- Catches the grounds under a hand coffee grinder and is its foot on the table. The user pulls it straight off to empty it.
- Datum: the table; heights run upwards.
- The grinder's body is a 48.0 mm tube. Its foot, with a 1.5 mm outer corner radius, must come to rest at 74.5 mm.
- The tube carries two rings of three small pips, at 84.5 and 92.5 mm, with their tips on a 48.64 mm circle. They are there to grip this part: it must hold 4 N and come off at 30 N or less.
- Three dents in the tube at 85.5 mm should be hidden.
- Grinding parts hang down to 49 mm and displace about 11 ml. At least 100 ml must stay free.
- Room: 55 mm across, 100 mm tall.
- Damp kitchen, washed by hand.
- 100,000 a year.

The part is a deep, thin can that must spring slightly at its mouth, so I draw it from 0.4 mm 304 sheet. At 96 mm tall and 48 mm across, the blank is about √(48² + 4 x 48 x 96) = 144 mm. That is three times the finished diameter, too much for one draw, so it takes several with anneals between.

The mouth widens to a band with a 48.4 mm bore. It clears the tube by 0.2 mm a side, and the pips spring it out by 0.12 mm a side. That grip is small, so the mouth is sized in a last die. The pull-off force needs testing.

A 30° step under the band stops the tube's rounded foot at 74.5 mm. The band rises 21.5 mm above that, over both rings of pips and the dents.

The bottom is recessed 0.8 mm, so the cup stands on an outer ring. It holds about 128 ml up to the tube's foot, or 117 ml with the hanging parts in it.

CAD program (CadQuery, mm):

```python
"""Cup. The band at its mouth takes the body, whose rim lands on the step."""

from math import cos, radians, sin, tan
import cadquery as cq

SHEET = 0.4
BODY_R = 24
BODY_Z = 74.5
RIM_R = 1.5
EASE = 0.2
BAND_R = BODY_R + EASE + SHEET
CUP_H, CUP_EDGE, STEP_ANGLE = 96, 1.5, 30
FOOT_R, FOOT_RISE = 19, 0.8  # the cup's recessed bottom


def profile(*corners):
    """An upright face through corners (r, z) or (r, z, fillet radius)."""
    points = [c[:2] for c in corners]
    sketch = cq.Sketch().polygon(points + points[:1])
    for r, z, radius in (c for c in corners if len(c) == 3):
        sketch.vertices(cq.selectors.NearestToPointSelector((r, z, 0))).fillet(radius).reset()
    return cq.Workplane("XZ").placeSketch(sketch)


angle = radians(STEP_ANGLE)
step = BODY_Z + RIM_R + ((RIM_R + EASE) * cos(angle) - RIM_R) / sin(angle) - SHEET * tan(angle / 2)
cup = (
    profile((0, FOOT_RISE), (FOOT_R - 2, FOOT_RISE, 2), (FOOT_R, 0, 2), (BODY_R, 0, CUP_EDGE),
            (BODY_R, step - (BAND_R - BODY_R) / tan(angle), 0.8), (BAND_R, step, 1.2), (BAND_R, CUP_H), (0, CUP_H))
    .revolve(360, (0, 0, 0), (0, 1, 0))
    .faces(">Z")
    .shell(-SHEET)
)

result = cup
```
